Please design the cover for a 27 g indoor quadcopter. It hides the electronics and battery and helps the pilot see the nose. Datum: centre of the frame board's top face, y to the nose.

It hangs on two posts along x at y = 0, 0.8 mm above the board. They are 1.2 mm thick with a 1.5 mm bead at the end, and have shoulders at x = ±14.6; a grommet from x = 15.1 outward holds the cover on. Beside the posts the board leaves free space at x = ±15 for 6 mm either way in y.

The battery reaches from y = -21 to 16 and from 2 to 8.6 mm above the board. It is 17 mm wide with edges rounded to 1.5 mm, and 17.6 mm wide behind y = -10.5. Behind y = -6, rails that end 5.2 mm above the board make it 18.8 mm wide. It slides in and out at the tail with the cover on. Its holding band rises to 9.9 mm. The board's front edge is at y = 20. Stay below 16 mm, since the aircraft lands inverted on other parts. Owners take the cover off by hand. 50,000 a year, as light as possible.

Nothing loads this cover but air and knocks, so it can be film. I vacuum form it from 0.5 mm white PETG. The draw about doubles the sheet's area, which leaves a film of about 0.25 mm that flexes in a crash and springs over the post ends. At roughly 50 x 46 mm developed, it weighs 50 x 46 x 0.25 x 0.00127 = 0.7 g.

Film this thin needs shape to be stiff, so a central ridge runs to the nose and two humps rise toward the tail. They also make the two ends look different from afar. The flanks widen downward, so the shell lifts off its tool.

The tail is cut square and left open at y = -24.9 for the battery. Most of the rim stays just above the board. At each post a tab hangs down through the free space, so that the 1.6 mm hole has film all round it; the hole passes the 1.5 mm bead. The nose reaches down past the board's front edge.

The part in CadQuery (millimetres):

```python
"""Canopy. Heights count from the floor under the aircraft: the board's top face, the brief's datum, is at z = 24.8."""

import cadquery as cq

BOARD_Z, BOARD_T = 23.6, 1.2
BOARD_TOP = BOARD_Z + BOARD_T
WALL = 0.8
POST_END = 16.9
POST_Z = BOARD_TOP + WALL
FILM, SKIRT_Z = 0.25, 19
SHOULDER, CREASE = 7, 0.3  # which point of a section is the shoulder, and how far down the flank its rounding ends
CANOPY_RIBS = [  # y, then (x, z)
    (-30, [(0, 34.3), (1.2, 34.3), (2.5, 34.3), (3.4, 36.4), (5, 37.3), (6.6, 36.2), (7.9, 34), (9.8, 32.6), (10.6, 29), (11.8, 24.7), (13, SKIRT_Z)]),
    (-25, [(0, 35), (1.2, 35), (2.6, 35), (3.7, 36.9), (5.4, 37.7), (7.1, 36.6), (8.6, 34.3), (10.7, 32.7), (11.6, 29), (12.8, 24.7), (14, SKIRT_Z)]),
    (-18, [(0, 36.1), (1.2, 36.1), (2.9, 35.9), (4.1, 37.4), (6.1, 38.2), (8.1, 37.1), (9.7, 34.7), (12.1, 32.9), (13.1, 29), (14.2, 24.7), (15.2, SKIRT_Z)]),
    (-10, [(0, 37.2), (1.4, 37.1), (3.2, 36.5), (4.7, 37.2), (6.7, 37.9), (8.8, 36.8), (10.5, 34.7), (12.9, 33), (14.1, 29), (15.1, 24.7), (15.9, SKIRT_Z)]),
    (-2, [(0, 38), (1.7, 37.8), (3.4, 37), (5.2, 36.3), (7.2, 36.9), (9.2, 36.1), (10.7, 34.5), (13, 33), (14.3, 29), (15.3, 24.7), (16.1, SKIRT_Z)]),
    (6, [(0, 38.1), (1.8, 37.9), (3.1, 36.9), (5.2, 36.2), (7, 35.5), (8.9, 35), (10.4, 34.1), (12.4, 32.9), (13.6, 29), (14.6, 24.7), (15.4, SKIRT_Z)]),
    (13, [(0, 37.4), (1.7, 37.2), (2.8, 36.1), (4.8, 35.5), (6.2, 34.7), (7.8, 34.2), (9.2, 33.7), (11, 32.7), (12.1, 29), (13, 24.7), (13.8, SKIRT_Z)]),
    (19, [(0, 36.1), (1.5, 35.9), (2.4, 34.8), (3.9, 34.3), (5.1, 33.8), (6.3, 33.5), (7.5, 33.2), (9, 32.4), (10.1, 29), (11, 24.7), (11.8, SKIRT_Z)])]
CANOPY_NOSE = [  # (x, y, z): these sections lean over forward, and the last lies flat
    [(0, 23.6, 34.3), (1.2, 23.5, 34.1), (2, 23.4, 33.2), (3.2, 23.3, 32.9), (4.3, 23.2, 32.7), (5.4, 23, 32.6), (6.4, 22.7, 32.5), (7.7, 22, 32), (8.9, 21.6, 28.5), (10, 21.3, 24.5), (11, 21, SKIRT_Z)],
    [(0, 25.7, 31.3), (0.9, 25.6, 31.2), (1.8, 25, 31.2), (3, 24.9, 31.2), (4.1, 24.7, 31.2), (5.2, 24.4, 31.1), (6.2, 24, 30.9), (7.4, 23.3, 30), (8.5, 22.9, 27), (9.5, 22.6, 23.5), (10.4, 22.3, SKIRT_Z)],
    [(0, 26.6, 26.3), (0.9, 26.5, 26.3), (1.8, 26, 26.3), (3, 25.8, 26.2), (4.2, 25.6, 26.1), (5.4, 25.3, 26), (6.5, 24.9, 25.7), (7.7, 24.3, 25), (8.6, 23.8, 23.6), (9.3, 23.5, 21.6), (9.9, 23.3, SKIRT_Z)],
    [(x, y, SKIRT_Z) for x, y in [(0, 27.4), (0.9, 27.3), (1.8, 26.8), (3, 26.6), (4.2, 26.4), (5.4, 26.1), (6.5, 25.7), (7.5, 25.3), (8.3, 24.9), (8.9, 24.6), (9.3, 24.3)]]]
CANOPY_TAIL = -24.9  # the tail is cut off square, as the shell leaves its sheet
CANOPY_TRIM = [(CANOPY_TAIL, 42), (CANOPY_TAIL, 25.1), (-5.2, 25.1), (-3.4, 22.1), (3.2, 22.1), (5, 25.3), (21.8, 25.4), (23.2, 22.8), (30, 22.6)]  # (y, z)
TRIM_R, CANOPY_HOLE = 1.7, 1.6


def round_corners(points):
    """Cuts each corner of a polyline at its quarter points; the ends stay."""
    return [points[0], *(a + (b - a) * f for a, b in zip(points, points[1:]) for f in (0.25, 0.75)), points[-1]]


def add_crease(half):
    """Adds the point where the shoulder's rounding ends to half a section."""
    shoulder, flank = half[SHOULDER], half[SHOULDER + 1]
    return [*half[:SHOULDER + 1], shoulder + (flank - shoulder) * CREASE, *half[SHOULDER + 1:]]


def canopy_skin():
    """The canopy's untrimmed surface."""
    halves = [[cq.Vector(x, y, z) for x, z in rib] for y, rib in CANOPY_RIBS] + [[cq.Vector(*p) for p in rib] for rib in CANOPY_NOSE]
    halves = [add_crease(half) for half in halves]
    net = [round_corners([cq.Vector(-p.x, p.y, p.z) for p in half[:0:-1]] + half) for half in halves]
    points = [list(row) for row in zip(*(round_corners(round_corners(column)) for column in zip(*net)))]
    return cq.Face.makeSplineApprox(points, tol=0.02, minDeg=3, maxDeg=3)


def canopy_kept():
    """What is kept of the formed film, cut to its outline seen from the side."""
    return (
        cq.Workplane("YZ", origin=(-2 * POST_END, 0, 0))
        .polyline([*CANOPY_TRIM, (CANOPY_TRIM[-1][0], CANOPY_TRIM[0][1])])
        .close()
        .extrude(4 * POST_END)
        .edges("|X")
        .filter(lambda e: CANOPY_TRIM[1][0] + 1 < e.Center().y < CANOPY_TRIM[-1][0] - 1)
        .fillet(TRIM_R)
    )


skin = canopy_skin().intersect(canopy_kept().val()).clean().Faces()[0]
hole = cq.Workplane("YZ").center(0, POST_Z).circle(CANOPY_HOLE / 2).extrude(POST_END, both=True)

# the skin's normal points down, into the canopy
result = cq.Workplane(obj=skin.thicken(FILM)).cut(hole)
```
